- A floor robot trails a swinging squeegee. This piece is the floor of the arm that carries it, and holds the swing pin.
- Datum: swing pin axis; x forward; z 0 is the top of the squeegee's own plate.
- Sides: two 4 mm stainless cheeks, inner faces at y ±38.5, running from x −62 to +45.
- Below: a 1 mm sliding disc, 44 across, on the squeegee's plate.
- Pin: 10 mm shoulder, 10.2 long, with a 1.6 mm washer under its head. It runs in a flanged bush, 12 outside, with a 6 mm barrel and a 1 mm flange.
- Swing: 25° each way, ended by a screw head 10 across and 6 high that stands on the squeegee's plate at x −30.
- A centring spring needs an M5 anchor 61 mm ahead of its other one, which is at x −114.
- Worst load: a caught tip puts 110 N m about the pin onto the stop.
- Water and detergent; 200 a year.

The pin's shoulder sets the thickness. Disc 1, plate 6, bush flange 1 and washer 1.6 add up to 9.6 mm, which leaves 0.6 mm of play in 10.2. Six millimetres is also the length of the bush's barrel.

The plate is 107 × 77 mm, to fit between the cheeks and be welded along both. The swing stop needs no extra piece: the screw head runs in a curved slot, 10.6 mm wide on a 30 mm radius, whose ends stop it at 25°. A caught tip puts 110 / 0.030 = 3.7 kN on the head. It bears over 10 × 5 mm, so the slot's end sees 73 MPa, well within stainless 304, which the detergent calls for anyway.

The outline and slot are laser cut. The 12 mm bush seat is then reamed and the M5 hole at x −53 tapped in a jig, because a laser edge is too rough for either.

CAD program (FreeCAD, mm):

```python
"""Squeegee arm. The arm's floor, welded between its two cheeks.

Here z 0 is the ground under the lowered squeegee, 60 mm below the top of the squeegee's own plate."""

import math
import FreeCAD as App
import Part
from FreeCAD import Vector

PLATE = 4
FORK_Y = 42.5
BUSH_D = 12
PIVOT, SWING_X, SWING = (-185, 104), -215, 25  # pivots and swing
SWING_T = 8
ARM_T = 6
THRUST_T = 1
COVER_T = 12
BLADE_H = 40
SWING_Z = BLADE_H + COVER_T
ARM_Z = SWING_Z + SWING_T + THRUST_T
STOP_R = 30
SPRING_X = (-53, -114)


def polar(radius, angle):
    return Vector(radius * math.cos(math.radians(angle)), radius * math.sin(math.radians(angle)), 0)


def block(xs, ys, zs):
    return Part.makeBox(xs[1] - xs[0], ys[1] - ys[0], zs[1] - zs[0], Vector(xs[0], ys[0], zs[0]))


def hole(diameter, x, y):
    """An upright hole, right through the arm."""
    return Part.makeCylinder(diameter / 2, ARM_T + 2, Vector(x, y, ARM_Z - 1))


def arc_slot(radius, start, end, width):
    """The face of a round-ended slot along an arc about the origin."""
    r = width / 2
    middle = (start + end) / 2
    inner, outer = radius - r, radius + r
    edges = [
        Part.Arc(polar(outer, start), polar(outer, middle), polar(outer, end)).toShape(),
        Part.Arc(polar(outer, end), polar(radius, end) + polar(r, end + 90), polar(inner, end)).toShape(),
        Part.Arc(polar(inner, end), polar(inner, middle), polar(inner, start)).toShape(),
        Part.Arc(polar(inner, start), polar(radius, start) + polar(r, start - 90), polar(outer, start)).toShape(),
    ]
    return Part.Face(Part.Wire(edges))


ARM_X = (-62, PIVOT[0] - SWING_X + 15)
ARM_Y = FORK_Y - PLATE

arm = block(ARM_X, (-ARM_Y, ARM_Y), (ARM_Z, ARM_Z + ARM_T))
arm = arm.cut(hole(BUSH_D, 0, 0))
arm = arm.cut(hole(5, SPRING_X[0], 0))

# the stop screw's head runs in this slot
slot = arc_slot(STOP_R, 180 - SWING + 0.55, 180 + SWING - 0.55, 10.6)
slot.translate(Vector(0, 0, ARM_Z - 1))
arm = arm.cut(slot.extrude(Vector(0, 0, ARM_T + 2)))

result = arm
Part.show(result)
```
